A servomotor with its electronics behind it needs a wall between the two that also carries the rear bearing. Take the joint with the stator housing as zero, rearward positive.

- Housing: bore 55 H7, free for 3.5 mm; O-ring round the spigot; four M3 screws reach 9 mm in, one at (17, 27.5), the rest at quarter turns.
- Bearing 6001 (28 x 8), front at 7.5 mm, free to slide, 106 N across. Behind it come a wave washer 1.4 mm high under load and a 0.2 mm shim, 28 x 20.
- Shaft: carries the encoder's magnet through the wall, in a holder 9 mm across that ends at 22 mm.
- Winding: 51.6 mm across, up to 5 mm. Its circuit board: 50.8 mm across, back face at 6.6 mm; wire ends reach 7.4 mm, no nearer the axis than 17.6 mm.
- Electronics frame: joint at 18 mm, locating bore 32 mm and 2.5 mm deep, four M3 screws at (±20, ±8), sealed by 1 mm cord.
- Motor leads pass in grommets of 14 x 6 mm, centred 20.6 mm above and below the axis.
- 2 mm dowels at (-12.4, 27.7) in both joints.
- Outside: the housing is 60 mm square over its corners, with sides that swell by 1 mm; the frame is a plain 60 mm square.
- Mounting bolts, on a 70 mm circle, need the corners clear for the first 7 mm.

Yearly need: 3,000.

The part is a deep cup with a hub, two tapered slots and pockets, which suits a casting. I use die-cast A380 and turn the spigot, bearing bore and rear pilot.

The bearing must slide, so its bore is 28.007 to 28.02 mm. It ends at 17.1 mm: 7.5 + 8 + 1.4 + 0.2, which sets the washer's height. The steel shim keeps the washer from digging into the aluminium. The hub is 16.5 mm in radius, inside the wire ends, and the room round it has a radius of about 26 mm for the winding and its circuit board. The end wall is 3 mm thick.

The tie screws enter blind holes tapped 10.5 mm deep, outside the seals. The frame's screws get bosses from 10.5 mm on, which gives them 7.5 mm of thread. A groove at radius 27 mm, 0.75 mm deep, squeezes the rear O-ring by 25% and encloses both lead slots. The corner reliefs run out between 7.3 and 12.2 mm, leaving a full square behind.

The model, in build123d:

```python
"""Rear shield."""

import functools
import math
from build123d import *

SIDE = 60  # square, over the corners
BULGE = 1  # each side of the housing, and of the shield's front, swells by this
CORNER_R = 4.5
REAR_CORNER_R = 3.2  # of the shield's rear and the frame
RELIEF_AT = 20.2  # walls of the corner reliefs, from the axis
RELIEF_R = 4.8
RELIEF_EDGE_R = 1.6
STOCK = 0.5  # on the machined faces of the castings
LEAD_IN = 0.4
SPIGOT_PLAY = 0.03  # off the spigots' diameters
SEAL_DEPTH = 0.75  # of every gland: squeezes the cord by 25%
SEAL_GROOVE = 1.5  # width of the one behind the shield
TIE_AT = (17, 27.5)  # one of four tie screws
CORED_AT = (-16.6, 26.4)  # one of four holes that keep the castings' corners from freezing last
CORED_D = 4.2
DOWEL_AT = (-12.4, 27.7)  # clocks housing, shield and frame
DOWEL_D = 2
DOWEL_SEAT = (1.8, 4.2, 3.5)  # drill, its depth, reamed depth
DOWEL_SLIP_D = 2.1
DOWEL_SLIP_DEPTH = 3.5
HOUSING_BORE = 55  # takes the stator and both spigots
SHIELD_LENGTH = 18
RUNOUT = (7.3, 12.2)  # the corner reliefs and the bulge run out between these
RUNOUT_SHIFT = 7.6
SHIELD_SPIGOT_H = 3
SHIELD_ROOM_R = 26.1
SHIELD_WEB = 15
REAR_HUB_R = 16.5
REAR_HUB_START = 7
REAR_BEARING = (12, 28, 8)  # 6001
REAR_BEARING_AT = 7.5
REAR_BORE = REAR_BEARING[1] + 0.02  # G6: this bearing floats
WAVE_HEIGHT = 1.4  # 2.6 when free: 40 N of preload
SHIM = (20, 28, 0.2)  # DIN 988; keeps the wave washer off the aluminium
REAR_THROAT_D = 20
FRAME_PILOT_D = 32
FRAME_PILOT_H = 2
SHIELD_SEAL_R = 27
TIE_THREAD = 10.5
FRAME_SCREWS = [(x, y) for x in (-20, 20) for y in (-8, 8)]
FRAME_SCREW_BOSS = (5.6, 10.5)  # width, start
LEAD_SLOT = (14, 6)  # below for the phases, above for the thermistor
LEAD_SLOT_AT = 20.6
STATOR_D = HOUSING_BORE
ON = (Align.CENTER, Align.CENTER, Align.MIN)
UNDER = (Align.CENTER, Align.CENTER, Align.MAX)


def level(z):
    return Plane.XY.offset(z)


def slope(degrees):
    return math.tan(math.radians(degrees))


def turned(point, degrees):
    return tuple(Vector(point).rotate(Axis.Z, degrees))[:2]


def around(point, count):
    """The point, repeated evenly about the axis."""
    return [turned(point, 360 / count * k) for k in range(count)]


TIE_SCREWS, CORED_HOLES = around(TIE_AT, 4), around(CORED_AT, 4)


def outline(points, plane=Plane.XZ):
    """A closed outline through (u, v) or (u, v, corner radius). On XZ it is a half section, to be revolved."""
    with BuildSketch(plane) as sketch:
        with BuildLine():
            Polyline([p[:2] for p in points], close=True)
        make_face()
        for u, v, radius in (p for p in points if len(p) == 3):
            fillet(sketch.vertices().sort_by_distance((u, v, 0))[0], radius)
    return sketch.sketch


def square(side, radius, z):
    with BuildSketch(level(z)) as sketch:
        RectangleRounded(side, side, radius)
    return sketch.sketch


def bulged_square(z, less=0):
    half = SIDE / 2 - less
    corners, middles = around((half, half), 4), around((0, half + BULGE), 4)
    with BuildSketch(level(z)) as sketch:
        with BuildLine():
            for k in range(4):
                ThreePointArc(corners[k], middles[k], corners[(k + 1) % 4])
        make_face()
        fillet(sketch.vertices(), CORNER_R - less)
    return sketch.sketch


def relief(z, shift=0):
    """The corner relief that gives room to a mounting bolt; its edges roll over into the sides."""
    wall, lip, far = RELIEF_AT + shift, SIDE / 2 + 0.3 + shift, SIDE
    return outline([(wall, wall, RELIEF_R), (lip, wall, RELIEF_EDGE_R), (lip + 2, wall - 6), (far, wall - 6), (far, far),
                    (wall - 6, far), (wall - 6, lip + 2), (wall, lip, RELIEF_EDGE_R)], level(z))


def drilled(d, depth):
    """Half section of a hole from z = 0 down, with the drill's point."""
    return outline([(0, 0), (d / 2, 0), (d / 2, -depth), (0, -depth - d / 2 * slope(20))])


def blind_hole(d, depth, wider=None):
    """A drilled hole from z = 0 down; wider: diameter and depth to which it is tapped or reamed."""
    with BuildPart() as hole:
        revolve(drilled(d, depth))
        if wider:
            Cylinder(wider[0] / 2, wider[1], align=UNDER)
    return hole.part


def dowel_seat():
    drill, depth, reamed = DOWEL_SEAT
    return blind_hole(drill, depth, (DOWEL_D, reamed))


def from_front(z, *points):
    """Places for holes that go in toward the rear."""
    return [Location((x, y, z), (180, 0, 0)) for x, y in points]


def from_rear(z, *points):
    return [Location((x, y, z)) for x, y in points]


def core_pins(places, d, z0, z1, draft=2):
    """Pins of a die, d across at their root z0."""
    with BuildPart() as pins:
        with Locations((from_front if z1 < z0 else from_rear)(z0, *places)):
            Cone(d / 2, d / 2 - abs(z1 - z0) * slope(draft), abs(z1 - z0), align=ON)
    return pins.part


def lead_slots(z0, z1):
    """Cores of the two slots that the motor's leads pass, narrowing from z0 to z1."""
    with BuildPart() as cores:
        with BuildSketch(level(z0)):
            with GridLocations(0, 2 * LEAD_SLOT_AT, 1, 2):
                RectangleRounded(*LEAD_SLOT, 2)
        extrude(amount=z1 - z0, taper=3)
    return cores.part


REAR_SPIGOT_R = (STATOR_D - SPIGOT_PLAY) / 2
WAVE_SEAT = REAR_BEARING_AT + REAR_BEARING[2] + WAVE_HEIGHT + SHIM[2]
SHIELD_END = SHIELD_LENGTH + FRAME_PILOT_H
FRAME_PILOT_R = (FRAME_PILOT_D - SPIGOT_PLAY) / 2
SHIELD_SPIGOT = [(REAR_SPIGOT_R - 0.3, -SHIELD_SPIGOT_H), (REAR_SPIGOT_R, 0.3 - SHIELD_SPIGOT_H), (REAR_SPIGOT_R, 0)]
SHIELD_BORE = [(REAR_BORE / 2 + LEAD_IN, REAR_HUB_START), (REAR_BORE / 2, REAR_HUB_START + LEAD_IN), (REAR_BORE / 2, WAVE_SEAT),
               (REAR_THROAT_D / 2, WAVE_SEAT), (REAR_THROAT_D / 2, SHIELD_END + 1)]
SHIELD_PILOT = [(FRAME_PILOT_R - LEAD_IN, SHIELD_END), (FRAME_PILOT_R, SHIELD_END - LEAD_IN), (FRAME_PILOT_R, SHIELD_LENGTH)]
TIE_DRILLED = TIE_THREAD + 1.5


def shield_reliefs():
    with BuildPart() as scoop:
        loft([relief(-STOCK, -0.05), relief(RUNOUT[0], 0.15), relief(RUNOUT[1], RUNOUT_SHIFT)], ruled=True)
    with BuildPart() as scoops:
        with PolarLocations(0, 4):
            add(scoop.part)
    return scoops.part


def shield_front_core():
    """The room for the ring board, the bearing's bore, the lead slots and the cored holes."""
    mouth = -SHIELD_SPIGOT_H - 1
    bore_r, throat_r, seat = REAR_BEARING[1] / 2 - STOCK, REAR_THROAT_D / 2 - STOCK, WAVE_SEAT - STOCK
    with BuildPart() as boss:
        width, start = FRAME_SCREW_BOSS
        with BuildSketch(level(SHIELD_WEB + 0.5)):
            Rectangle(12, width + 0.5)
        extrude(amount=start - SHIELD_WEB - 0.5, taper=3)
    with BuildPart() as core:
        revolve(outline([(0, mouth), (SHIELD_ROOM_R + 0.1, mouth), (SHIELD_ROOM_R - 0.5, SHIELD_WEB, 1.2), (REAR_HUB_R + 0.4, SHIELD_WEB, 1.2), (REAR_HUB_R, REAR_HUB_START - STOCK),
                         (bore_r + 0.25, REAR_HUB_START - STOCK), (bore_r - 0.25, seat, 0.8), (throat_r + 0.1, seat), (throat_r - 0.1, SHIELD_END + STOCK), (0, SHIELD_END + STOCK)]))
        with Locations([Location((x, y, 0), math.degrees(math.atan2(y, x))) for x, y in FRAME_SCREWS]):
            add(boss.part, mode=Mode.SUBTRACT)
        add(lead_slots(SHIELD_WEB - 0.5, SHIELD_LENGTH + STOCK))
        add([core_pins(TIE_SCREWS, 2.7, -STOCK, RUNOUT[0]), core_pins(CORED_HOLES, CORED_D, -STOCK, TIE_THREAD, 3)])
    return core.part


def shield_rear_core():
    """Pockets behind the corner reliefs, outside the frame's O-ring"""
    wall, inner = SIDE / 2 - 2, SHIELD_SEAL_R + 1.8
    with BuildPart() as pocket:
        with BuildSketch(level(SHIELD_LENGTH + STOCK)) as corner:
            with Locations((wall, wall)):
                Rectangle(wall - TIE_AT[0] + 1, wall - TIE_AT[0] + 1, align=Align.MAX)
            Circle(inner, mode=Mode.SUBTRACT)
            fillet(corner.vertices(), 1.2)
        extrude(amount=RUNOUT[1] + 1.8 - SHIELD_LENGTH - STOCK, taper=3)
        fillet(pocket.faces().sort_by(Axis.Z)[0].edges(), 0.8)
    with BuildPart() as core:
        with PolarLocations(0, 4):
            add(pocket.part)
    return core.part


@functools.cache
def shield_casting():
    with BuildPart() as casting:
        loft([bulged_square(-STOCK), bulged_square(RUNOUT[0], 0.15), square(SIDE + 0.1, REAR_CORNER_R, RUNOUT[1]), square(SIDE - 0.15, REAR_CORNER_R, SHIELD_LENGTH + STOCK)], ruled=True)
        add(shield_reliefs(), mode=Mode.SUBTRACT)
        spigot_r, pilot_r = REAR_SPIGOT_R + STOCK, FRAME_PILOT_R + STOCK
        revolve(outline([(0, -SHIELD_SPIGOT_H - STOCK), (spigot_r - 0.1, -SHIELD_SPIGOT_H - STOCK), (spigot_r + 0.1, 0), (pilot_r + 0.1, SHIELD_LENGTH),
                         (pilot_r - 0.1, SHIELD_END + STOCK), (0, SHIELD_END + STOCK)]))
        add([shield_front_core(), shield_rear_core()], mode=Mode.SUBTRACT)
    return casting.part


@functools.cache
def make_rear_shield():
    with BuildPart() as shield:
        add(shield_casting())
        revolve(outline([(0, -9), (0, SHIELD_END + 1), *SHIELD_BORE[::-1], (REAR_HUB_R + 1, REAR_HUB_START), (REAR_HUB_R + 1, -SHIELD_SPIGOT_H), *SHIELD_SPIGOT, (SIDE, 0), (SIDE, -9)]),
                mode=Mode.SUBTRACT)
        revolve(outline([(0, 30), (0, SHIELD_END), *SHIELD_PILOT, (SIDE, SHIELD_LENGTH), (SIDE, 30)]), mode=Mode.SUBTRACT)
        with BuildSketch(level(SHIELD_LENGTH)):
            Circle(SHIELD_SEAL_R + SEAL_GROOVE / 2)
            Circle(SHIELD_SEAL_R - SEAL_GROOVE / 2, mode=Mode.SUBTRACT)
        extrude(amount=-SEAL_DEPTH, mode=Mode.SUBTRACT)
        with Locations(from_front(0, *TIE_SCREWS)):
            add(blind_hole(2.5, TIE_DRILLED, (3, TIE_THREAD)), mode=Mode.SUBTRACT)
        with Locations(from_rear(SHIELD_LENGTH, *FRAME_SCREWS)):
            Hole(3 / 2, SHIELD_LENGTH - REAR_HUB_START)
        with Locations(from_front(0, DOWEL_AT)):
            add(blind_hole(DOWEL_SLIP_D, DOWEL_SLIP_DEPTH), mode=Mode.SUBTRACT)
        with Locations(from_rear(SHIELD_LENGTH, DOWEL_AT)):
            add(dowel_seat(), mode=Mode.SUBTRACT)
    return shield.part


result = make_rear_shield()
```
